Two arms carry a rover's digging scoop in front of its lift. Design one; we need two a year.

Measure from the arm's root, which butts squarely against a 20 mm cross beam. One M5 screw comes through the beam on the arm's centreline and reaches 11.5 mm past the joint. The scoop's pivot is 186 mm out. Everything on the arm sits on its top face, along the middle line, on M5 screws: a gusset at 38 mm, a servo support at 121, a servo bracket at 177 and 195, and a pivot bracket at 217 and 239, whose base ends at 250. The team will shift these a little to line up the scoop.

In the judges' test each arm holds 220 N at the pivot. Work is in sharp, dry sand.

Six screws along one line, which have to be shifted to align the scoop, point to a slot instead of drilled holes. So the arm is a length of 20 mm T-slot bar in 6063-T6, as high as the beam that it meets.

It is sawn to 250 mm, where the pivot bracket's base ends. Only the root is machined: an M5 thread 16 mm deep in the bar's core, which leaves room below the screw's 11.5 mm. The bar is then tumbled and anodised black.

The test load bends it with 220 x 0.186 = 41 N m at the root. The section has about 755 mm³, so the stress is 54 MPa, and the pivot sinks about 0.9 mm. If the end screw had to hold that moment alone, over the 8.5 mm down to where the beam's edge rounds off, it would pull 4.8 kN. An M5 screw of ordinary strength bears that, and the gusset on top helps it.

The part in CadQuery (millimetres):

```python
"""Arm. Its origin is in the middle of the bar; x points outward, and the root lies at x = -125."""

import cadquery as cq

BEAM = 20
SECTIONS = {BEAM: (6, 1.8, 11, 8, 1.4)}
BAR_CORNER, BAR_BORE, BAR_TAP = 1.5, 4.2, 16
ARM_L = 250


def t_slot(size, length):
    slot, lip, chamber, core, web = SECTIONS[size]
    half = [(slot / 2, size / 2), (slot / 2, size / 2 - lip), (chamber / 2, size / 2 - lip), (chamber / 2, chamber / 2 + web), (core / 2 - web, core / 2)]
    groove = (
        cq.Workplane("YZ")
        .polyline(half[::-1] + [(-u, v) for u, v in half])
        .close()
        .extrude(length / 2, both=True)
    )
    bar = cq.Workplane("XY").box(length, size, size).edges("|X").fillet(BAR_CORNER)
    for angle in range(0, 360, 90):
        bar = bar.cut(groove.rotate((0, 0, 0), (1, 0, 0), angle))
    return bar.faces(">X").workplane(origin=(0, 0, 0)).hole(BAR_BORE)


size = BEAM
length = ARM_L

result = t_slot(size, length).faces("<X").workplane(origin=(0, 0, 0)).hole(5, BAR_TAP)
```
